Cables for a robot arm rise through the middle of its waist reducer, which is full of grease. This tube keeps the two apart. It is fixed in the turret and turns with it, at up to 85°/s and 180° either way.

All heights are below the top of the turret's deck:

- 0 to 31 mm: a 98 mm H7 bore in the turret, with a flat face round its lower end, where a chamfer of 0.8 mm opens it to 99.6 mm.
- 0: the tube's mouth, flush with the deck; a split cable bush for an 84 mm hole plugs it.
- 57 to 240 mm: the reducer's hollow input shaft, 106 mm inside, spins round the tube at 48 times the waist's speed.
- 282 to 294 mm: a lip seal, 95 × 120 × 12, fixed in the reducer's case.

The turret is lowered onto the reducer with the tube already in it, so the seal is entered blind. 600 a year.

The seal sets the outside and the bush the bore, which leaves a wall of 5.5 mm at the seal. Precision tube in C45 suits that: drawn to order at 102 mm outside, 84 mm bore, with only the ends turned.

The top is ground to 98.09 mm for a press fit over the full 31 mm. The 102 mm body then forms a shoulder that stops against the turret's face, so that the press sets the height without a gauge. The bore's chamfer decides the body's size: with a 100 mm tube it would leave the shoulder a ring only 0.2 mm wide, and the drawn tube's tolerance on diameter can use that up. At 102 mm the ring is 1.2 mm wide. Along the body there are 2 mm to the spinning input shaft.

The tube is 306 mm long, so it ends 12 mm below the seal. Its last 40 mm are the seal's track, 95 mm across, induction-hardened to 52 HRC and ground; a soft track would wear a groove under the lip and leak. The end tapers from 95 to 90 mm over 8 mm. That cone opens the lip gradually as the turret comes down, where a square edge would cut it unseen.

The part in CadQuery (millimetres):

```python
"""Cable tube, upright: z = 0 is its lower end, in the seal's side, and its mouth at z = 306 lies flush with the deck."""

import cadquery as cq

LEAD_IN = 0.8
SPOT = 3

TUBE_D = 95
TUBE_BORE = 84
DECK = 100
TURRET_PARTING = 66
CHAMBER = TURRET_PARTING
TUBE_LENGTH, TUBE_STOCK, TUBE_SEAT, TUBE_TRACK = 306, 102, 98, 40  # the stock's shoulder reaches 1.2 mm past the chamfer of the turret's bore

bore_r = TUBE_BORE / 2
seat_r = (TUBE_SEAT + 0.09) / 2
shoulder = TUBE_LENGTH - DECK + CHAMBER + SPOT

result = (
    cq.Workplane("XZ")
    .polyline([
        (90 / 2, 0),
        (TUBE_D / 2, 8),
        (TUBE_D / 2, TUBE_TRACK),
        (TUBE_STOCK / 2, TUBE_TRACK),
        (TUBE_STOCK / 2, shoulder),
        (seat_r, shoulder),
        (seat_r, TUBE_LENGTH - LEAD_IN),
        (seat_r - LEAD_IN, TUBE_LENGTH),
        (bore_r + LEAD_IN, TUBE_LENGTH),
        (bore_r, TUBE_LENGTH - LEAD_IN),
        (bore_r, LEAD_IN),
        (bore_r + LEAD_IN, 0),
    ])
    .close()
    .revolve(360, (0, 0, 0), (0, 1, 0))
)
```
